This part carries one end of a light gantry along a granite slab. Positions count outward from the guide rail's middle, heights from the slab. On the rail run two carriages, 70 mm wide and 150 mm apart along it, each with four M8 threads on a 50 mm square. Midway between them along the rail, a linear-motor coil lies 100 mm out, and a read head on a spacer 190 mm out. The coil has six M6 threads, three along the rail at 90 mm by two across it at 36 mm; the read head has two M3 threads, 28 mm apart along the rail. All three end 55 mm up. Above stands a column foot, 220 x 210 mm, centred 40 mm out, pulled down by four M10 ties at 150 x 140 mm. The magnets pull the coil down with about 2.5 kN across a 0.9 mm gap. Twenty-four a year.

Carriages, coil and read head all end at the same height, so the underside can be one flat face with no steps. That makes the piece a plate of 6061, 290 x 270 x 30 mm, milled from stock.

The thickness is there for the motor's gap. From the carriage's edge to the coil's middle is 65 mm; 2.5 kN on that overhang bends the plate by less than 0.01 mm, against a gap of 0.9 mm.

The column's foot covers most of the screws, so the M8 and M6 heads are sunk below the surface. The read head's M3 screws lie outside the foot and are sunk by half the thickness. The four ties screw straight into M10 threads that run through all 30 mm, so no nuts are needed underneath, beside the magnets. Black anodising protects the surface.

The model, in CadQuery:

```python
"""Truck. The origin is the middle of its underside, 85 outward (+x) from the rail's middle and 55 above the slab; y runs along the rail.
The constants that end in _X count from the slab's middle."""

import cadquery as cq

CLEAR = {3: 3.4, 6: 6.6, 8: 9}  # ISO 273, medium
COUNTERBORE = {3: 6.5, 6: 11, 8: 15}  # DIN 974
SIDES = (-1, 1)


def grid(du, dv, nu=2, nv=2, u=0, v=0):
    return [(u + (i - (nu - 1) / 2) * du, v + (j - (nv - 1) / 2) * dv) for i in range(nu) for j in range(nv)]


def shifted(spots, du=0, dv=0):
    return [(u + du, v + dv) for u, v in spots]


def crosswise(spots):
    return [(v, u) for u, v in spots]


BAR_MOTOR_BOLTS = grid(90, 36, 3, 2)
RAIL_35_HOLES = grid(50, 50)
READER_BOLTS = grid(28, 0, 2, 1)
BAR_RAIL_X = 690
BAR_TRACK_X = 790
BAR_SCALE_X = 880
BAR_BLOCK_Y = 75
TRUCK_X, TRUCK_W, TRUCK_L, TRUCK_T = 775, 290, 270, 30
COLUMN_X = 730
COLUMN_TIES = grid(150, 140)


def flush(d):
    """The depth of a counterbore that hides a cap screw's head."""
    return d + 1


truck = (
    cq.Workplane("XY")
    .box(TRUCK_W, TRUCK_L, TRUCK_T, centered=(True, True, False))
    .edges("|Z")
    .fillet(4)
    .faces(">Z")
    .workplane(origin=(0, 0, TRUCK_T))
    .pushPoints([spot for s in SIDES for spot in shifted(RAIL_35_HOLES, BAR_RAIL_X - TRUCK_X, s * BAR_BLOCK_Y)])
    .cboreHole(CLEAR[8], COUNTERBORE[8], flush(8))
    .faces(">Z")
    .workplane(origin=(0, 0, TRUCK_T))
    .pushPoints(shifted(crosswise(BAR_MOTOR_BOLTS), BAR_TRACK_X - TRUCK_X))
    .cboreHole(CLEAR[6], COUNTERBORE[6], flush(6))
    .faces(">Z")
    .workplane(origin=(0, 0, TRUCK_T))
    .pushPoints(shifted(crosswise(READER_BOLTS), BAR_SCALE_X - TRUCK_X))
    .cboreHole(CLEAR[3], COUNTERBORE[3], TRUCK_T / 2)
    .faces(">Z")
    .workplane(origin=(0, 0, TRUCK_T))
    .pushPoints(shifted(COLUMN_TIES, COLUMN_X - TRUCK_X))
    .hole(10)
)

result = truck
```
